- Holds the moving end of an energy chain out from a robot carriage, and guides the cables that leave it.
- Datum: the carriage plate's face (x = 0), the chain end's underside (z = 0), and its screw line (y = 0, rear positive), in mm.
- Chain end: 56 wide, centred at x 124. Two M4 screws come down at x 110 and 138.
- Carriage plate: M4 screws come through it at y 29 and 47, z -33.
- Three cables of 3, 6 and 7 mm cross beneath the chain end from rear to front, near x 116, z -29. Others are tied at the outer end.
- Room: the robot's arm lies 124 below; a plug housing hangs 6 above, within 46 of the plate.
- Load: 20 N at the chain, shaken at up to 12 m/s².
- Quantity: 20 a year.

The chain pulls 124 mm from its mounting, so a flat bracket would nod. I fold 2 mm 5052-H32 into a shallow box, open below: 156 mm long, 76 mm wide and 58 mm deep. Its side walls carry the 20 x 0.124 = 2.5 N m as deep webs, as far as the inner wall.

All four walls fold down from one laser-cut blank. At the corners the side walls end 0.4 mm short of the end walls and 2 mm outside their edges, so they never touch the inner wall. As drawn, its fold alone holds the arm, 68 mm wide and 2 mm thick: 2480 / (68 x 2² / 6) = 55 MPa, where 5052-H32 yields at about 160. That is strong enough but too soft: over the 33 mm down to the carriage screws the wall bends by 2480 x 33 / (70 000 x 68 x 2³ / 12) = 0.026 rad, and the chain end nods by 0.026 x 124 = 3 mm. This must change: below its fold the inner wall has to be 76 mm wide, so that it covers the side walls' ends, and these must be welded to it before anodising.

Clinch nuts sit in the top for the chain end and in the inner wall for the carriage screws. Both can be tightened from outside.

A 28 mm hole in each side wall lets the three cables cross inside the box, with room for edge grommets. Three slots and four small holes in the outer wall take cable ties. The part is anodised.

CAD program (CadQuery, mm):

```python
"""Chain arm. x and z are the brief's; y = 0 lies 53 behind the chain end's screw line, which is at y = -53 here."""

import cadquery as cq

SIDES = (-1, 1)
CLINCH = {3: (4.2, 6.3, 1.5), 4: (5.4, 7.9, 2), 5: (6.4, 8.7, 2)}  # shank, body, high
CABLE_HOLE = 28
Y_ORIGIN = (-60, 420, 1542)
Y_AXIS_TOP = 78 + 4
ADAPTER_X = Y_ORIGIN[0] - Y_AXIS_TOP

CHAIN_H = 28
CHAIN_SCREW, CHAIN_PLATE = (30, 14), 3  # from the end pivot, from the middle
SHEET_T = 2
Y_SHELF_Z = 1475
Y_CHAIN_START = (-18, 190, Y_SHELF_Z + SHEET_T + CHAIN_H / 2)
Y_CHAIN_END = (273, 256)  # the moving pivot: along, up
CHAIN_ARM_END, CHAIN_ARM_Y, CHAIN_ARM_H = 14, (-66, 10), 58
CHAIN_ARM_SCREWS = [(ADAPTER_X, y, 1700) for y in (-24, -6)]
CABLE_HOLE_X = CHAIN_ARM_END - 40
ARM_END_SLOT, ARM_END_SLOT_PITCH, ARM_END_HOLES = (14, 4), 13, (26, 19)

Y_CHAIN_SCREWS = [
    (
        Y_CHAIN_START[0] + s * CHAIN_SCREW[1],
        Y_CHAIN_START[1] - Y_CHAIN_END[0] + CHAIN_SCREW[0],
        Y_CHAIN_START[2] + Y_CHAIN_END[1] - (CHAIN_H / 2 - CHAIN_PLATE),
    )
    for s in SIDES
]
CHAIN_ARM_ORIGIN = (ADAPTER_X, 0, Y_CHAIN_SCREWS[0][2] - CHAIN_PLATE)


def channel(across, width, height, t):
    """A sheet with a leg bent down at either end of its x, of inner radius t; its top is at z = 0."""
    outer = (
        cq.Workplane("XY", origin=(0, 0, -height))
        .box(across, width, height, centered=(True, True, False))
        .edges("|Y and >Z")
        .fillet(2 * t)
    )
    inner = (
        cq.Workplane("XY", origin=(0, 0, -height))
        .box(across - 2 * t, width, height - t, centered=(True, True, False))
        .edges("|Y and >Z")
        .fillet(t)
    )
    return outer.cut(inner)


t, length, deep = SHEET_T, CHAIN_ARM_END - ADAPTER_X, CHAIN_ARM_Y[1] - CHAIN_ARM_Y[0]
middle = (sum(CHAIN_ARM_Y) / 2, -CHAIN_ARM_H / 2 - t)

arm = channel(length, deep - 4 * t, CHAIN_ARM_H, t).union(
    channel(deep, length - 4 * t, CHAIN_ARM_H, t).rotate((0, 0, 0), (0, 0, 1), 90)
)

# the long legs widen past their bends
wings = t - 0.4
for s in SIDES:
    arm = arm.union(
        cq.Workplane("XY", origin=(0, s * (deep - t) / 2, -CHAIN_ARM_H)).box(
            length - 4 * t + 2 * wings, t, CHAIN_ARM_H - 2 * t, centered=(True, True, False)
        )
    )
arm = arm.translate((length / 2, middle[0], 0))

# cable holes in both long legs
arm = arm.cut(
    cq.Workplane("XZ", origin=(CABLE_HOLE_X - ADAPTER_X, CHAIN_ARM_Y[1], -CHAIN_ARM_H / 2))
    .circle(CABLE_HOLE / 2)
    .extrude(deep)
)

# its end has slots and holes for cable ties
end = cq.Workplane("YZ", origin=(length - t, *middle))
arm = arm.cut(
    end.rarray(1, ARM_END_SLOT_PITCH, 1, 3).rect(*ARM_END_SLOT).extrude(t).edges("|X").fillet(1)
)
arm = arm.cut(
    end.rarray(2 * ARM_END_HOLES[0], 2 * ARM_END_HOLES[1], 2, 2).circle(3.2 / 2).extrude(t)
)

# screws to the adapter
arm = arm.cut(
    cq.Workplane("YZ")
    .pushPoints([(y, z - CHAIN_ARM_ORIGIN[2]) for _, y, z in CHAIN_ARM_SCREWS])
    .circle(CLINCH[4][0] / 2)
    .extrude(t)
)

# screws of the chain's moving end
arm = arm.cut(
    cq.Workplane("XY")
    .pushPoints([(x - ADAPTER_X, y) for x, y, _ in Y_CHAIN_SCREWS])
    .circle(CLINCH[4][0] / 2)
    .extrude(-t)
)

result = arm
```
